Where a robot arm's wiring passes through the waist joint, it goes through curved slots in aluminium walls. Each slot needs something that holds the lines in place and keeps them off the metal edges.

- Slot: 10 mm wide, on a middle radius of 60.5 mm, 80° between the centres of its round ends. The walls are 12 and 14 mm thick.
- Lines: thirteen side by side in single file, 3 to 4 mm in diameter and greased. Each must be held by itself.
- Their plugs measure up to 28 × 10 × 7 mm and go through the bare slot first, so the part has to go in round lines that are already there.
- The lines roll across one face of the wall. Nothing may stand within 3 mm below that face.
- It must come out again when the wiring is renewed.
- Two slots per robot, 60 parts a year.

The part must be slipped over lines whose plugs are already through, so it cannot be a closed ring. I make it a hairpin: a curved strip with a slit along its middle that is open at one end. It slides over the row of lines and is then pushed into the slot.

It is 10.6 mm wide for a 10 mm slot, so it holds by its own squeeze and comes out without glue to scrape off. The slit is 2.8 mm and closes to about 2.2 mm in the slot. Lines of 3 to 4 mm press into the soft legs, which grip each one separately.

At 8 mm high and sunk 3 mm below the rolling face, it takes up 11 mm and fits the thinner wall too. The outline is the same through its height, so it is cut from 8 mm NBR sheet. For 60 pieces a year that avoids a rubber mould. EPDM won't do here: if the grease on the lines is mineral-based, it would swell and soften, and be hard to draw out of the slot.

The part in CadQuery (millimetres):

```python
"""J1 slot liner."""

import math
import cadquery as cq

CABLE_R = 60.5
SLOT_W, SLOT_ARC = 10, 80  # the harness's way round a reducer, which its plugs pass
LINER_SLIT = 2.8
LINER_H = 8
LINER_SQUEEZE = 0.6


def polar(radius, angle, along=0):
    """The point at a radius and angle, moved along the tangent there."""
    a = math.radians(angle)
    return (radius * math.cos(a) - along * math.sin(a), radius * math.sin(a) + along * math.cos(a))


def arc_slot(width, start, end):
    """A round-ended slot along the cable's circle, LINER_H high."""
    r, middle = width / 2, (start + end) / 2
    inner, outer = CABLE_R - r, CABLE_R + r
    return (
        cq.Workplane("XY")
        .moveTo(*polar(outer, start))
        .threePointArc(polar(outer, middle), polar(outer, end))
        .threePointArc(polar(CABLE_R, end, r), polar(inner, end))
        .threePointArc(polar(inner, middle), polar(inner, start))
        .threePointArc(polar(CABLE_R, start, -r), polar(outer, start))
        .close()
        .extrude(LINER_H)
    )


liner = arc_slot(SLOT_W + LINER_SQUEEZE, -SLOT_ARC / 2, SLOT_ARC / 2)
liner = liner.cut(arc_slot(LINER_SLIT, -SLOT_ARC / 2, SLOT_ARC / 2 + 10))

result = liner
```
